- The basket stands on this hoop, which also covers the fasteners at the foot of the wall.
- It wraps a round floor of 88 mm radius, whose edge runs from 2 to 11 mm above the table.
- The first woven row begins 12 mm above the table.
- A decorative strip 0.6 mm thick is wrapped on over it and follows it all the way round.
- Pins 1.2 mm thick pass through it into the floor at 6 mm height, every 30° from 0°. The handle's pivots are at 0° and 180°.
- It must close on itself without glue and must not rock or scratch a table.
- Hand labour is the main cost.
- Indoor use, 10,000 a year.

A steamed maple strip, 12 mm wide and 1.5 mm thick, is curled into a hoop with its inner face at 88 mm radius. Its width reaches from the table to the first row. It covers the floor's edge and keeps the floor 2 mm clear of the table. All four long edges are rounded at 0.5 mm, for the table top and for hands.

The ends overlap by 40°, centred at 105°. The pins at 90° and 120° then pass through both layers, each about 8 mm from an end, and close the hoop.

The ends keep their full thickness, which saves tapering them by hand. The outer end therefore climbs 2.15 mm: 1.5 mm of band, 0.6 mm of decorative strip and 0.05 mm of clearance. It does so over a straight ramp and a gentle knee, so the strip is not kinked.

The model, in CadQuery:

```python
"""Bottom band. Z = 0 is the middle of its width, 6 mm above the table."""

from math import acos, cos, degrees, radians, sin
import cadquery as cq

FLOOR_D = 176
RED_T = 0.6
BAND_W, BAND_EDGE_R = 12, 0.5
BOTTOM_BAND_T = 1.5
TRIM_T = RED_T
BOTTOM_OUT = FLOOR_D / 2 + BOTTOM_BAND_T + TRIM_T
LAP = 40  # degrees; two tacks go through it, one near each end
LAP_GAP = 0.05
KNEE_OFFSET = 40  # the bend at the top of the ramp is this much tighter than the hoop
BOTTOM_STEP = BOTTOM_BAND_T + TRIM_T + LAP_GAP
BOTTOM_LAP_AT = 105


def polar(r, angle, center=(0, 0)):
    """The point at a radius and an angle in degrees about a centre."""
    return (center[0] + r * cos(radians(angle)), center[1] + r * sin(radians(angle)))


def hoop_line(r, step, lap_at):
    """Centre line of a lapped hoop: an arc at r, a ramp, and an arc at r + step."""
    ramp = degrees(acos(KNEE_OFFSET / (KNEE_OFFSET + step)))
    start = lap_at - LAP / 2
    knee_r = r - KNEE_OFFSET
    knee_center = polar(KNEE_OFFSET + step, start)
    return (
        cq.Workplane("XY")
        .moveTo(*polar(r, start))
        .threePointArc(polar(r, start + (360 - ramp) / 2), polar(r, start - ramp))
        .lineTo(*polar(knee_r, start - ramp, knee_center))
        .threePointArc(polar(knee_r, start - ramp / 2, knee_center), polar(r + step, start))
        .threePointArc(polar(r + step, lap_at), polar(r + step, start + LAP))
        .wire()
    )


def bottom_line(depth):
    return hoop_line(BOTTOM_OUT - depth, BOTTOM_STEP, BOTTOM_LAP_AT)


depth = TRIM_T + BOTTOM_BAND_T / 2
line = bottom_line(depth)
thickness = BOTTOM_BAND_T
width = BAND_W
edge_r = BAND_EDGE_R

start = BOTTOM_LAP_AT - LAP / 2
section_plane = cq.Plane(
    origin=(*polar(BOTTOM_OUT - depth, start), 0),
    xDir=(*polar(1, start), 0),
    normal=(*polar(1, start + 90), 0),
)
section = cq.Sketch().rect(thickness, width).vertices().fillet(edge_r).reset()

result = cq.Workplane(section_plane).placeSketch(section).sweep(line, transition="transformed")
```
